A chest stands on a low frame, 1200 x 475 mm and 24 mm high. Please design the rail for its long sides; one drawing should serve front and rear, which makes 240 a year.

At each corner a short rail, 28 mm wide, crosses it. The short rail fills the upper 12 mm there and the long rail the lower 12 mm. The outer faces are flush. Corner irons are nailed on 8 mm above the floor, 10.5 and 58 mm from each corner.

The chest's floor, 21 mm thick, lies on top. Full, the chest weighs 90 kg, with up to 50 kg more on it. Its floor swells and shrinks by up to 5 mm from front to rear through the year, while the short rails keep their length. It is held fast at the front, so the rear rail has to let it move. Nothing may scratch the room's floor.

The rail is cherry, 1200 x 28 x 24 mm, with the grain lengthwise; it stands on the floor along its whole length, so the weight hardly stresses it. Half laps, 28.1 mm long and 12 deep, are cut into the upper side at both ends.

Four round-head screws, 4 x 35 mm and 340 mm apart, hold the chest from below. Each passes through a slot across the rail that gives it 5 mm either way, enough for the yearly movement at the rear. The same slots do no harm in front, where glue holds.

A wider slot, 6 mm deep, sinks the 3 mm head clear of the floor. That leaves 18 mm of rail under the head and 17 mm of screw in the 21 mm board. The wide slot is 20 mm long, so 4 mm of wood remains on each side. The nail holes have 1 mm pilots.

The part in CadQuery (millimetres):

```python
"""Long rail, drawn as the rear one; the front one is turned half round, on the level.

The origin is the rail's centre, 12 mm above the floor.
"""

import cadquery as cq

WIDTH, BOARD = 1200, 21
BASE_H = 24
EASE = 1.5  # outer edges
FIT = 0.2
BASE_W, BASE_SCREW_PITCH = 28, 340
SLOT_TRAVEL, SCREW_SINK = 10, 6  # the front rail is glued on; the rear one's screws slide as the case shrinks and swells
BASE_SCREW_HOLE = 4.8
BASE_HEAD = 9
PLAY = 1
SHEET = 1
LEG = 66
BASE_BAND = 14
NAIL_PILOT = 1
NAIL_L = 10
NAIL_FROM_END = 8
NAIL_IN, NAIL_OUT = BOARD / 2, LEG - NAIL_FROM_END
NAIL_Z = PLAY + BASE_BAND / 2 - BASE_H / 2
NAIL_DEPTH = NAIL_L - SHEET

rail = cq.Workplane("XY").box(WIDTH, BASE_W, BASE_H).edges("|Z").fillet(EASE)

laps = (
    cq.Workplane("XY")
    .rarray(WIDTH - BASE_W, 1, 2, 1)
    .rect(BASE_W + FIT, BASE_W)
    .extrude(BASE_H)
)
rail = rail.cut(laps)  # half laps

# Pilot holes for the base irons' nails, in the rear face and both ends
rear_pilots = (
    cq.Workplane("XZ", origin=(0, BASE_W / 2, 0))
    .pushPoints([(i * (WIDTH / 2 - u), NAIL_Z) for i in (-1, 1) for u in (NAIL_IN, NAIL_OUT)])
    .circle(NAIL_PILOT / 2)
    .extrude(NAIL_DEPTH)
)
rail = rail.cut(rear_pilots)
for x in (-WIDTH / 2, WIDTH / 2 - NAIL_DEPTH):
    end_pilot = (
        cq.Workplane("YZ", origin=(x, 0, 0))
        .center(BASE_W / 2 - NAIL_IN, NAIL_Z)
        .circle(NAIL_PILOT / 2)
        .extrude(NAIL_DEPTH)
    )
    rail = rail.cut(end_pilot)

for width, depth in ((BASE_SCREW_HOLE, BASE_H), (BASE_HEAD + PLAY, SCREW_SINK)):
    slots = (
        cq.Workplane("XY", origin=(0, 0, -BASE_H / 2))
        .rarray(BASE_SCREW_PITCH, 1, 4, 1)
        .slot2D(SLOT_TRAVEL + width, width, 90)
        .extrude(depth)
    )
    rail = rail.cut(slots)

result = rail
```
